An encoder has to sit true on the end of a 36 mm joint housing, and the same piece must hold the housing's bearings down. Depths are from the housing's end face.

The housing is bored 20 mm, with the upper bearing's outer ring, 19 mm across, at 11 mm depth. It has two opposed M2 threads on a 30 mm circle. Four M3 cap screws, also on 30 mm and at 45° to those, should stay reachable. The encoder is 23 mm across, with a 9 mm pilot 1.5 mm long and three M1.6 threads on a 14 mm circle. A 10 mm coupling turns inside, and its set screws are reached through 3 mm holes in the housing's side at 3 and 8 mm, from opposite sides and at 90° to the M2 threads. Of the link loads, only thrust toward the encoder reaches this piece, through the bearings: up to 120 N, from 100 N at a cuff and at most 20 N of hanging links at the top joint. Indoor use, 25 a year.

Centring and clamping both fall to one spigot. It is 19.96 mm across, for a close fit in the 20 mm bore, and 11.4 mm long where the ring lies at 11. The disc therefore stands 0.4 mm off the housing, and its two screws always pull on the bearings and never on the end face. They also hold the thrust, 60 N each: 29 MPa on an M2 screw's 2.07 mm², which is little for steel.

I turn it from 6061-T6 bar, with spigot, bore and the encoder's 9 mm register in one chucking, so the encoder runs true to the joint.

The spigot is bored 17.4 mm. That lets it press on the outer ring alone and leaves room for the heads of the M1.6 screws, which go in from inside. The disc is 3 mm thick and has four flutes, so a key passes beside the encoder to the M3 screws. The 3 mm key holes go right through both walls, so the disc fits either way round.

The part in FreeCAD (millimetres):

```python
"""Adapter disc. Carries the encoder; its spigot centres it, and clamps the bearings' outer rings against the housing's lip.
The solid's z = 0 is the disc's underside, 0.4 above the housing's end face, and +z points to the encoder.
BEARING_Z, STACK_Z, COUPLING_Z, GRUBS and ADAPTER_Z are heights from the housing's mounting face, 23 below its end face."""

import math
import FreeCAD as App
import Part
from FreeCAD import Vector

HOUSING_D, HOUSING_L = 36, 23
FLUTE_W = 6.5
HOUSING_PCD = 30
NOSE_L = 9
BEARING_W = 6
LIP_T = 1
COLLAR_L = 8
BEARING_Z = (LIP_T - NOSE_L, LIP_T - NOSE_L + BEARING_W + COLLAR_L)
STACK_Z = BEARING_Z[1] + BEARING_W
ROOM_D = 20
LEAD = 0.4  # chamfers
KEY_HOLE_D = 3
COUPLING_Z = STACK_Z + 0.5
GRUBS = ((COUPLING_Z + 2.5, 90), (COUPLING_Z + 7.5, 270))  # height and direction of the coupling's set screws and their key holes
ADAPTER_T, ADAPTER_GAP = 3, 0.4
ADAPTER_Z = HOUSING_L + ADAPTER_GAP
SPIGOT_L, SPIGOT_BORE, SPIGOT_PLAY = ADAPTER_Z - STACK_Z, 17.4, 0.04
ADAPTER_PCD = 30
M2_CLEAR = 2.4
BOSS_D = 9
ENCODER_PCD = 14
M16_CLEAR = 1.8


def ring(diameter, count=4, first=45):
    """Points on a bolt circle."""
    turns = [math.radians(first + 360 * n / count) for n in range(count)]
    return [Vector(diameter / 2 * math.cos(a), diameter / 2 * math.sin(a), 0) for a in turns]


def flutes():
    """Four flutes that clear the way to the housing screws."""
    x, w = HOUSING_PCD / 2, FLUTE_W / 2
    a, b = Vector(x, w, 0), Vector(x, -w, 0)
    end = Part.Arc(a, Vector(x - w, 0, 0), b).toShape()
    sides = Part.makePolygon([b, Vector(x + 2 * FLUTE_W, -w, 0), Vector(x + 2 * FLUTE_W, w, 0), a])
    flute = Part.Face(Part.Wire([end] + sides.Edges)).extrude(Vector(0, 0, ADAPTER_T))
    return [flute.rotated(Vector(0, 0, 0), Vector(0, 0, 1), 45 + 90 * n) for n in range(4)]


disc = Part.makeCylinder(HOUSING_D / 2, ADAPTER_T)
spigot = Part.makeCylinder((ROOM_D - SPIGOT_PLAY) / 2, SPIGOT_L, Vector(0, 0, -SPIGOT_L))
disc = disc.fuse(spigot).removeSplitter()
disc = disc.cut(Part.makeCylinder(SPIGOT_BORE / 2, SPIGOT_L, Vector(0, 0, -SPIGOT_L)))
disc = disc.cut(Part.makeCylinder(BOSS_D / 2, ADAPTER_T))

# both edges of the top face, and the outer edge of the spigot's end
top = [e for e in disc.Edges if e.CenterOfMass.z > ADAPTER_T - 0.01]
tip = [e for e in disc.Edges if e.CenterOfMass.z < -SPIGOT_L + 0.01 and e.Curve.Radius > SPIGOT_BORE / 2 + 0.1]
disc = disc.makeChamfer(LEAD, top + tip)

for flute in flutes():
    disc = disc.cut(flute)
for point in ring(ADAPTER_PCD, 2, 0):
    disc = disc.cut(Part.makeCylinder(M2_CLEAR / 2, ADAPTER_T, point))
for point in ring(ENCODER_PCD, 3, 0):
    disc = disc.cut(Part.makeCylinder(M16_CLEAR / 2, ADAPTER_T, point))
for z, turn in GRUBS:
    direction = Vector(math.cos(math.radians(turn)), math.sin(math.radians(turn)), 0)
    start = Vector(0, 0, z - ADAPTER_Z) - direction * (HOUSING_D / 2)
    disc = disc.cut(Part.makeCylinder(KEY_HOLE_D / 2, HOUSING_D, start, direction))  # right through, so that it fits either way round

result = disc
Part.show(result)
```
